- What it does: ties the upper and lower skins of a drone's wing together near the root, so that the panel between two ribs can't bulge or flutter.
- Datum: x from the aircraft's centreline, y aft; mm.
- Place: y 460, running straight along the span.
- Ribs: the root rib's outboard face is at x 328.2, and the boom rib's inboard face at x 451.85. Neither needs support from this part.
- Skins: the clear height between their linings is about 30 at the root end and about 16 at the boom end. The part is bonded to both linings.
- A joiner sleeve passes ahead of it, back to y 439.
- Load: the air pulls the skins apart with about 0.05 N per mm of length.
- Surroundings: closed wing, damp, up to 45 °C.
- Number: one in each wing, 200 a year.

The load is tiny, so the lightest web that can be glued in place will do. I take 3 mm cedar sheet, laser-cut along the grain and varnished. On a glue edge 3 mm wide the pull is 0.05 / 3 = 0.02 MPa.

The piece fills the full height between the linings, so it works as a tie and as a prop: the skins can move neither apart nor together. Its long edges follow the two skins, which is why it tapers from about 29.1 to 15.2 mm. A laser cuts that outline as easily as a straight one.

It is 122.65 mm long and stops 0.5 mm short of each rib. The ribs need nothing from it, and the gaps let it drop in after they are glued, without trimming. With no rib to cross it needs no slots, and with no lead to pass it needs no hole.

CAD program (FreeCAD, mm):

```python
"""Rear root stringer, drawn flat: x runs outboard from its root end, which lies 328.7 from the aircraft's centreline; y is up from the wing's chord plane; z is the thickness, with its middle at the brief's y 460."""

import math
import FreeCAD as App
import Part
from FreeCAD import Vector

BOND = 0.15
PLAN = [(0, 22, 682, 76, 18), (160, 31, 664, 73, 17), (322, 60, 606, 62, 14), (480, 103, 539, 45, 8), (600, 145, 501, 40, 4), (700, 181, 488, 37, 1.5), (800, 219, 499, 34, 0),
        (1000, 297, 551, 29, 0), (1200, 375, 603, 23, 0), (1300, 415, 629, 20, 0), (1400, 465, 655, 17, 0), (1500, 528, 681, 14, 0), (1600, 604, 706, 9, 0)]
CAMBER = 0.17  # of the thickness, well forward as a tailless wing needs it
SKIN, LINING = 0.5, 2
INSIDE = SKIN + BOND  # what is bonded to a skin lies this far under the outer face
LINED = INSIDE + LINING + BOND  # and what is bonded to its lining, this far
STATION_STEP = 40
JOINT_X, JOINT_GAP = 320, 0.2
WING_X = JOINT_X + JOINT_GAP
PLY, ROOT_PLY, THICK_PLY = 3, 4, 6
STRINGER_Y = 460
STRINGER_GAP = 0.5
FIN_T = 4
BOOM_X = 480
SOCKET_W = 44
ROOT_X = WING_X + FIN_T
BOOM_RIB_OFF = SOCKET_W / 2 + BOND + THICK_PLY / 2
RIB_X = {"Wing root rib": ROOT_X + ROOT_PLY / 2, "Inner boom rib": BOOM_X - BOOM_RIB_OFF}


def station(x):
    """Leading edge, trailing edge, thickness and hump at x, on a fair curve through PLAN."""
    rows, x = [(-PLAN[1][0], *PLAN[1][1:]), *PLAN], abs(x)
    k = max(i for i in range(1, len(rows) - 1) if rows[i][0] <= x)

    def slope(i, n):
        a, b, c = rows[i - 1], rows[i], rows[min(i + 1, len(rows) - 1)]
        before = (b[n] - a[n]) / (b[0] - a[0])
        return before if c is b else (before * (c[0] - b[0]) + (c[n] - b[n]) / (c[0] - b[0]) * (b[0] - a[0])) / (c[0] - a[0])

    h = rows[k + 1][0] - rows[k][0]
    t = (x - rows[k][0]) / h
    return tuple((1 + 2 * t) * (1 - t) ** 2 * rows[k][n] + t * (1 - t) ** 2 * h * slope(k, n) + t * t * (3 - 2 * t) * rows[k + 1][n] + t * t * (t - 1) * h * slope(k + 1, n) for n in (1, 2, 3, 4))


def contour(x, u, side, inset=0):
    """y and z of the upper (side 1) or lower face at the chord fraction u squared, inset under it. NACA four-digit thickness."""
    lead, trail, thick, hump = station(x)

    def outer(u):
        s = u * u
        half = 5 * thick * (0.2969 * u - 0.126 * s - 0.3516 * s**2 + 0.2843 * s**3 - 0.1036 * s**4) + SKIN * s + (side > 0) * hump * 4.2 * u * (1 - s) ** 3
        return lead + (trail - SKIN - lead) * s, side * half + CAMBER * thick * 256 / 27 * s * (1 - s) ** 3

    (y, z), (ya, za), (yb, zb) = outer(u), outer(u - 1e-4), outer(u + 1e-4)
    step = math.hypot(yb - ya, zb - za)
    return y + side * inset * (zb - za) / step, z - side * inset * (yb - ya) / step


def knot_at(x, y, side, inset=0):
    low, high = 0, 1
    for _ in range(30):
        middle = (low + high) / 2
        low, high = (middle, high) if contour(x, middle, side, inset)[0] < y else (low, middle)
    return low


def height(x, y, side, inset=0):
    return contour(x, knot_at(x, y, side, inset), side, inset)[1]


def stations(x0, x1):
    count = max(round((x1 - x0) / STATION_STEP), 3)
    return [x0 + (x1 - x0) * k / count for k in range(count + 1)]


def web_height(x, y, side, width, inset=INSIDE):
    """The room under a skin or its lining for the edge of a strip of that width."""
    return side * min(side * height(x, y - k, side, inset) for k in (-width / 2, width / 2))


def web(y, span, width, inset=INSIDE):
    """The side view of a strip from skin to skin."""
    def edge(side):
        return [Vector(x - span[0], web_height(x, y, side, width, inset), 0) for x in stations(*span)]

    first, second = edge(1), edge(-1)
    upper, lower = Part.BSplineCurve(), Part.BSplineCurve()
    upper.interpolate(first)
    lower.interpolate(second)
    return Part.Face(Part.Wire([
        upper.toShape(),
        Part.LineSegment(first[-1], second[-1]).toShape(),
        lower.toShape().reversed(),
        Part.LineSegment(second[0], first[0]).toShape(),
    ]))


span = (RIB_X["Wing root rib"] + ROOT_PLY / 2 + STRINGER_GAP, RIB_X["Inner boom rib"] - THICK_PLY / 2 - STRINGER_GAP)
view = web(STRINGER_Y, span, PLY, inset=LINED)
result = view.extrude(Vector(0, 0, PLY / 2)).fuse(view.extrude(Vector(0, 0, -PLY / 2))).removeSplitter()
Part.show(result)
```
